Below the platform that a rider stands on there is one lower rung to climb by. Two of these posts hang the rung from the platform's outer edge.

Use the edge bar's centre line as datum. The rung's centre line is 304.6 mm below it. Both bars are 25.4 mm square tube, 248 mm long between corner centres, and the posts join their ends at the corners. Nothing should stick out that could catch crop or a trouser leg.

One post may have to carry a whole 1,000 N foot load, with a 300 N kick toward the machine. It is splashed with mud all day. We build 40 a year.

No projecting ends are wanted, so post, edge bar and rung form a closed frame with 45° mitres at all four corners. The mitres also shut the tube ends against mud and need no caps.

That fixes the outside size at 25.4 mm, to match the bars. The wall is 2.1 mm, in S235. The 1,000 N foot load stretches the post at about 5 MPa and bends it, through the welded corner, at 28 MPa at most. The kick bends it more: 300 N × 305 mm = 91 N m on a section modulus of about 1,300 mm³, or 69 MPa, even if one post takes it all.

The post is 304.6 mm long on its centre line, 330 mm on the outer face and 279 mm on the inner. Both mitres slope toward the inner face, so one saw setting makes either end, with the tube turned over between cuts.

The part in build123d (millimetres):

```python
"""Rung post.

The origin lies on the rung's centre line; z runs up to the edge bar's centre line, and +x points to the outer face.
"""

from build123d import *

T25 = 25.4
LIGHT_TUBE = {"type": "box", "w": T25, "h": T25, "wall": 2.1, "r": 3}
STEP_Z = 685
RUNG_Z = 355
Z = Vector(0, 0, 1)
LOW = (Align.CENTER, Align.CENTER, Align.MIN)


def bores(d, points, way, depth):
    """Holes in the part that is being built, from points along a way."""
    with Locations(*[Plane(Vector(*p), z_dir=way).location for p in points]):
        Cylinder(d / 2, depth, align=LOW, mode=Mode.SUBTRACT)


section = LIGHT_TUBE
length = STEP_Z - RUNG_Z - T25
start = -45
end = 45
drilled = ()

with BuildPart() as part:
    with BuildSketch(Plane.XY.offset(-200)):
        if section["type"] == "box":
            RectangleRounded(section["w"], section["h"], section["r"])
            RectangleRounded(section["w"] - 2 * section["wall"], section["h"] - 2 * section["wall"], section["r"] - section["wall"], mode=Mode.SUBTRACT)
        elif section["type"] == "channel":
            Rectangle(section["w"], section["h"], align=(Align.CENTER, Align.MIN))
            with Locations((0, section["wall"])):
                Rectangle(section["w"] - 2 * section["wall"], section["h"], align=(Align.CENTER, Align.MIN), mode=Mode.SUBTRACT)
        elif section["type"] == "rect":
            Rectangle(section["w"], section["h"])
        else:
            Circle(section["d"] / 2)
            if "wall" in section:
                Circle(section["d"] / 2 - section["wall"], mode=Mode.SUBTRACT)
    extrude(amount=length + 400)
    split(bisect_by=Plane((0, 0, 0), z_dir=Z.rotate(Axis.Y, -start)), keep=Keep.TOP)
    split(bisect_by=Plane((0, 0, length), z_dir=Z.rotate(Axis.Y, -end)), keep=Keep.BOTTOM)
    for d, point, way, depth in drilled:
        bores(d, [point], way, depth)
part.part.sawn = {"section": section, "from": 0, "to": round(length, 2), "start": {"mitre": round(start, 2)}, "end": {"mitre": round(end, 2)}}

result = part.part
```
